Between the two shells of a robot's camera head runs a flat seam that must keep out dust and splashing water (IP54). From the head's axis, the outer skin at the seam is a 106.5 mm circle merged with two wings that reach 101 mm to each side; the wings are 86 mm wide at the axis and 66 mm at 94 mm out, with 11 mm corners. The rear shell's wall is 3.5 mm thick and the front shell's 2.5 mm. Fixed stops hold the two rims 1 mm apart. The front shell comes off for repairs, and the seal should then stay in place. The maker needs 600 seals a year.

With the gap fixed at 1 mm, the seal must be soft enough to close it without bowing the thin front shell. Foam sheet does that, and a flat outline can be die cut in one stroke.

The sheet is 1.5 mm thick, so the stops squeeze it by a third. The outer edge lies 0.15 mm inside the skin, which keeps the foam from standing out of the seam. The strip is 3.1 mm wide and ends 3.25 mm inside the skin, so the rear shell's 3.5 mm wall supports all of it. The front shell presses on 2.35 mm of that width.

An adhesive face holds the ring on the rear shell when the front one is taken off. The ring is one closed piece, without a joint that could leak.

The model, in FreeCAD:

```python
"""Head gasket."""

import math
import FreeCAD as App
import Part
from FreeCAD import Vector

GASKET_T = 1.5
GASKET_W = 3.1
GASKET_EDGES = (0.15, 0.15 + GASKET_W)  # inside the skin
SMALL_R = 52.5  # axes 4 to 6
HEAD_SEAM = -43
HEAD_DRAFT = 1
WING_TIP, WING_ROOT_W, WING_END, WING_END_W, WING_CORNER = 101, 43, 94, 33, 11


def tan(a):
    return math.tan(math.radians(a))


def head_outline(inset):
    hub_r = SMALL_R - HEAD_SEAM * tan(HEAD_DRAFT) - inset

    # the wing's straight side: its direction, its outward normal and its distance from the axis
    along = Vector(WING_END, WING_END_W - WING_ROOT_W, 0).normalize()
    normal = Vector(-along.y, along.x, 0)
    side_d = WING_ROOT_W * normal.y

    # the arc at the wing's end
    rise = WING_TIP - WING_END
    end_r = (WING_END_W ** 2 + rise ** 2) / (2 * rise)
    end_center = Vector(WING_TIP - end_r, 0, 0)

    # the rounded corner touches the side and the end arc
    d = side_d - WING_CORNER - end_center.dot(normal)
    corner = end_center + normal * d + along * math.sqrt((end_r - WING_CORNER) ** 2 - d ** 2)
    outward = (corner - end_center).normalize()
    corner_r = WING_CORNER - inset
    a = corner + normal * corner_r
    b = corner + (normal + outward).normalize() * corner_r
    c = corner + outward * corner_r

    # where the side meets the hub
    d = side_d - inset
    root = normal * d + along * math.sqrt(hub_r ** 2 - d ** 2)

    edges = []
    for side in (1, -1):
        def point(x, y):
            return Vector(side * x, side * y, 0)

        edges += [
            Part.Arc(point(-root.x, root.y), point(0, hub_r), point(root.x, root.y)).toShape(),
            Part.LineSegment(point(root.x, root.y), point(a.x, a.y)).toShape(),
            Part.Arc(point(a.x, a.y), point(b.x, b.y), point(c.x, c.y)).toShape(),
            Part.Arc(point(c.x, c.y), point(WING_TIP - inset, 0), point(c.x, -c.y)).toShape(),
            Part.Arc(point(c.x, -c.y), point(b.x, -b.y), point(a.x, -a.y)).toShape(),
            Part.LineSegment(point(a.x, -a.y), point(root.x, -root.y)).toShape(),
        ]
    return Part.Face(Part.Wire(edges))


outer, inner = (head_outline(inset) for inset in GASKET_EDGES)
ring = outer.extrude(Vector(0, 0, GASKET_T)).cut(inner.extrude(Vector(0, 0, GASKET_T)))

result = ring
Part.show(result)
```
